A geared motor pulls a chain that drives a rail door. It stands on this part, which must move to tension the chain.

Plan positions are from the reducer's centre; x points away from the driven axle.
- Reducer feet: M12 bolts at x ±85, y ±95, with 12.5 mm of length left below the feet.
- Floor below: M12 threads at x −87 and 113, y −145 and 225.
- Chain: 66 links of 19.05, 39 wide, centred on y 140. Its slack lower run passes about 7 mm over this part at x −152 and must sag freely.
- Two lugs, 20 × 40, stand on the front edge at y −185 and 265; their screws push against a wall at x −185.
- Chain guard: two M6 screws at x −42 and 48, y 186.
- Chain pull: 14 kN at peak.
- Free floor: x −185 to 246, y −260 to 520.
- 12 a year.

Chain wear sets the travel. At 2 % the chain grows by 66 × 19.05 × 0.02 = 25 mm, which asks for about 13 mm more centre distance. Four slots 45 × 15 give the M12 floor bolts 16.5 mm each way.

The plate is 330 × 500, large enough for the reducer, the slots outside its feet and both lugs, and it stays on the free floor over its whole travel. The lugs are far apart because the chain pulls off centre: the nearer screw takes about 10 of the 14 kN.

S235 of 15 mm takes the reducer's bolts in tapped holes, with 12.5 mm of thread engaged, so nobody needs to reach underneath. The guard's two M6 holes are tapped too.

A notch 65 deep and 50 wide in the front edge lets the slack chain hang below the plate's top, with over 5 mm free at each side. Laser cutting makes outline, slots and notch together.

CAD program (CadQuery, mm):

```python
"""Drive base. The solid's origin is the middle of the plate's underside; the reducer's centre lies at x -13, y -40 from it.
The positions in the constants are the whole door's, except REDUCER_BOLTS, which are from the reducer's centre."""

import cadquery as cq

SIDES = (-1, 1)
AXLE_X = (1365, 3340)
DRIVE_X = AXLE_X[1] + 397
DRIVE_Y = -130
CHAIN_Y = 10
BASE, BASE_T, BASE_X, BASE_Y = (330, 500), 15, 3750, -90
CHAIN_NOTCH = (65, 50)  # in the base's front edge, for the sag of the chain's slack run
BASE_BOLTS = [(BASE_X + a * 100, BASE_Y + b * 185) for a in SIDES for b in SIDES]
REDUCER_BOLTS = [(a * 85, b * 95) for a in SIDES for b in SIDES]
GUARD_SCREW_X = (3695, 3785)
GUARD_SCREW_Y = 56

notch = (
    cq.Workplane("XY")
    .box(2 * CHAIN_NOTCH[0], CHAIN_NOTCH[1], BASE_T, centered=(True, True, False))
    .edges("|Z")
    .fillet(8)
    .translate((-BASE[0] / 2, CHAIN_Y - BASE_Y, 0))
)

base = (
    cq.Workplane("XY")
    .box(*BASE, BASE_T, centered=(True, True, False))
    .edges("|Z")
    .fillet(10)
    .cut(notch)
    .faces(">Z")
    .workplane(origin=(0, 0, 0))
    .pushPoints([(x - BASE_X, y - BASE_Y) for x, y in BASE_BOLTS])
    .slot2D(45, 15)
    .cutThruAll()
    .pushPoints([(DRIVE_X + x - BASE_X, DRIVE_Y + y - BASE_Y) for x, y in REDUCER_BOLTS])
    .hole(12)
    .pushPoints([(x - BASE_X, GUARD_SCREW_Y - BASE_Y) for x in GUARD_SCREW_X])
    .hole(6)
)

result = base
```
